- Trips a limit switch as a vehicle's steered wheel nears the end of its travel. It sits on a fixed toothed steel ring while the switch travels round.
- Datum: the ring's axis and its flat underside. The underside is solid from 95 mm radius to the tooth roots at 128 mm, and may be tapped, but eight M10 holes from above, on a 220 mm circle, end 5 mm short of it.
- A plate sweeps past 4.5 mm below the underside. Gears roll round the ring just above it.
- Switch roller: 11.6 mm diameter, 3.6 mm wide, axis parallel to the ring's. At rest its centre is 143 mm from the axis and 1 mm below the underside.
- The roller is sprung and yields 4 mm outward. The switch trips at 1.7 mm.
- It must trip 6° before the roller reaches the cam's middle, and stay tripped up to there.
- Dusty, sometimes damp. 1,200 a year.

The roller moves in a flat path just under the ring, so a flat profile is enough: 3 mm mild steel, laser cut and zinc plated. Under the ring it leaves 1.5 mm to the passing plate. That leaves no room for screw heads, so two M3 holes are countersunk from below, 40 mm apart and 119 mm out, where the ring is solid.

The crest lies 140 mm from the axis and is 21 mm wide. It pushes the roller 2.8 mm at the middle and just over 3 mm at its corners, inside the 4 mm stroke. The sloping flanks touch the roller 7.5° before the middle and have pushed it 1.7 mm at 6°. They meet it at about 24° from its line of travel, so it is lifted rather than jammed. Both flanks are alike, so one piece serves either direction. Corners are rounded to 1 mm.

CAD program (build123d, mm):

```python
"""Cam. Its origin is the middle of its back edge, 113 mm from the ring's axis, on its lower face, 3 mm below the ring's underside; x runs outward and z up.
The points in the constants below have their x from the ring's axis."""

from math import atan2, cos, degrees, hypot, radians, sin
from build123d import *

def polar(radius, angle, centre=(0, 0)):
    return (centre[0] + radius * cos(radians(angle)), centre[1] + radius * sin(radians(angle)))


CLEARANCE = {3: 3.4, 4: 4.5, 5: 5.5, 6: 6.6, 8: 9, 10: 11}  # ISO 273
SUNK_HEAD = 2.24
EDGE = 1
CAM_T, CAM_BACK, CAM_FOOT, CAM_CREST = 3, 113, (126, 33), (140, 10.5)
CAM_HOLES = [(119, -20), (119, 20)]
DOWN = (Align.CENTER, Align.CENTER, Align.MAX)


def turned_by(points, angle, shift=0):
    """Points moved out along x, then turned about the origin."""
    return [polar(hypot(x + shift, y), angle + degrees(atan2(y, x + shift))) for x, y in points]


def below(points, z):
    """Places on a face that looks along -z."""
    return [Location((x, y, z), (180, 0, 0)) for x, y in points]


def holes(places, diameter, depth):
    with Locations(*places):
        Cylinder(diameter / 2, depth, align=DOWN, mode=Mode.SUBTRACT)


def countersunk(places, size, depth, sink=0):
    mouth = size * SUNK_HEAD / 2 + sink
    holes(places, CLEARANCE[size], depth)
    with Locations(*places):
        Cone(0, mouth, mouth, align=DOWN, mode=Mode.SUBTRACT)


half = [(CAM_BACK, CAM_FOOT[1]), CAM_FOOT, CAM_CREST]
with BuildPart() as cam:
    with BuildSketch() as outline:
        Polygon([(x - CAM_BACK, -y) for x, y in half] + [(x - CAM_BACK, y) for x, y in half[::-1]], align=None)
        fillet(outline.vertices(), EDGE)
    extrude(amount=CAM_T)
    countersunk(below(turned_by(CAM_HOLES, 0, -CAM_BACK), 0), 3, CAM_T)

result = cam.part
```
